- Two guide rollers sit one above the other on an upright 20 mm stud. This part keeps the lower one at its height.
- Datum: lower face of the upper bearing's inner ring. The lower bearing's top face belongs 119 mm below.
- Both bearings are 6204: inner ring 20 mm bore, 28.6 mm outside. The outer rings turn at up to 716 rpm; the stud and inner rings stand still.
- The upper bearing rests against a shoulder. Below the lower one a 1.2 mm circlip must snap into a 1.3 mm groove.
- Axial load: a few newtons. The sideways load goes straight into the stud.
- Close to a dusty floor.
- Four per vehicle, 240 a year.

Almost no force acts along the stud, so this is a length of tube and nothing more. Precision tube of 25 mm outside and 2 mm wall slides over the 20 mm stud with 0.5 mm all round. It stays inside the 28.6 mm ring, so it cannot rub on the turning outer race.

The length is 118.5 mm, not 119. If the spacer filled the gap, any length error would push the lower bearing over the groove and the circlip would not go in. The half millimetre lets the roller float a little, which does no harm, since its load comes from the side.

The tube is sawn from stock in S235; turning would add cost without a use. Zinc plating suits its place near the floor.

CAD program (build123d, mm):

```python
"""Roller spacer, drawn upward from its lower end, which stands on the lower bearing; the brief's datum, the upper bearing's lower face, lies 0.5 above its upper end."""

from build123d import *

RAIL_H = 180
RAIL_Z = 20
RAIL_TOP = RAIL_Z + RAIL_H
RAIL_FOOT = 42
ROLLER_Z = (RAIL_TOP - 14, RAIL_Z + RAIL_FOOT - 9)  # middles of the upper and lower rollers, over the floor
BALL_W = 14
Z = Vector(0, 0, 1)


def box_points(us, vs, r=0):
    return [(us[0], vs[0], r), (us[1], vs[0], r), (us[1], vs[1], r), (us[0], vs[1], r)]


def outline(points):
    """A polygon as a sketch of its own; a point's third number rounds that corner."""
    with BuildSketch(mode=Mode.PRIVATE) as shape:
        Polygon(*[p[:2] for p in points], align=None)
        for u, v, r in (p for p in points if len(p) > 2 and p[2]):
            fillet(shape.vertices().sort_by_distance((u, v, 0))[0], r)
    return shape.sketch


def turned(points, at=(0, 0, 0), mode=Mode.ADD):
    """A half section of (radius, z), revolved about an upright axis."""
    revolve(Pos(at) * (Plane.XZ * outline(points)), axis=Axis(at, Z), mode=mode)


def ring(bore, outside, z0, z1, at=(0, 0, 0), mode=Mode.ADD):
    turned(box_points((bore / 2, outside / 2), (z0, z1)), at, mode)


ROLLER_SPACER = (21, 25, ROLLER_Z[0] - ROLLER_Z[1] - BALL_W - 0.5)  # short enough for the circlip to enter its groove

with BuildPart() as spacer:
    ring(*ROLLER_SPACER[:2], 0, ROLLER_SPACER[2])

result = spacer.part
```
